The air hose and signal cable of a sack gripper end in a quick coupling, which needs a holder on the side of the gripper's frame. Fitters plug and unplug it, and now and then the hose snags: allow for a pull of 200 N.

The frame's side is an aluminium profile, 60 mm high, with slots for M8 slot nuts at 15 and 45 mm above its lower edge, which is the datum. The coupling has a foot 36 mm wide, 16 mm high and 3 mm thick, with one M5 screw in its middle. Its body rises above the foot, with the hose 19 mm above that screw, and must stand clear of the profile's top. The place is dusty, and the holder should be easy to see. We make 150 a year.

A flat strip does it. I laser cut it from 6 mm S235, 36 wide like the coupling's foot and 76 high, with corners of 4. It needs no bend, because coupling and profile face the same way.

Two 9 mm holes at 15 and 45 meet the two slots, and two screws keep the strip from turning. The M5 thread sits at 67. There the foot spans 59 to 75, which is 6 above the upper screw's washer, and the body begins above the profile.

A pull of 200 N at the hose acts 41 above the upper screw, so 8.2 N m bends the strip there. With the hole taken off, its section modulus is 27 x 6² / 6 = 162 mm³, and the stress 51 MPa. The thickness is there for the thread, which gets 6 mm of steel. Orange paint makes the bracket easy to find.

The model, in FreeCAD:

```python
"""Hose bracket."""

import FreeCAD as App
import Part
from FreeCAD import Vector

BEAM_HIGH = 60
SLOT_PITCH = 30
CLEAR = {3: 3.4, 4: 4.5, 5: 5.5, 6: 6.6, 8: 9, 10: 11, 12: 13.5, 16: 17.5, 20: 22}

HOSE_BRACKET_WIDE, HOSE_BRACKET_HIGH, HOSE_BRACKET = 36, 76, 6
HOSE_BRACKET_SCREWS = [Vector(0, (BEAM_HIGH + way * SLOT_PITCH) / 2, 0) for way in (1, -1)]
HOSE_BRACKET_CLIP = Vector(0, HOSE_BRACKET_HIGH - 9, 0)

bracket = Part.makeBox(HOSE_BRACKET_WIDE, HOSE_BRACKET_HIGH, HOSE_BRACKET, Vector(-HOSE_BRACKET_WIDE / 2, 0, 0))
corners = [e for e in bracket.Edges if e.BoundBox.ZLength > HOSE_BRACKET / 2]
bracket = bracket.makeFillet(4, corners)

holes = [Part.makeCylinder(CLEAR[8] / 2, HOSE_BRACKET, p) for p in HOSE_BRACKET_SCREWS]
holes.append(Part.makeCylinder(5 / 2, HOSE_BRACKET, HOSE_BRACKET_CLIP))  # M5 thread
bracket = bracket.cut(holes)

result = bracket
Part.show(result)
```
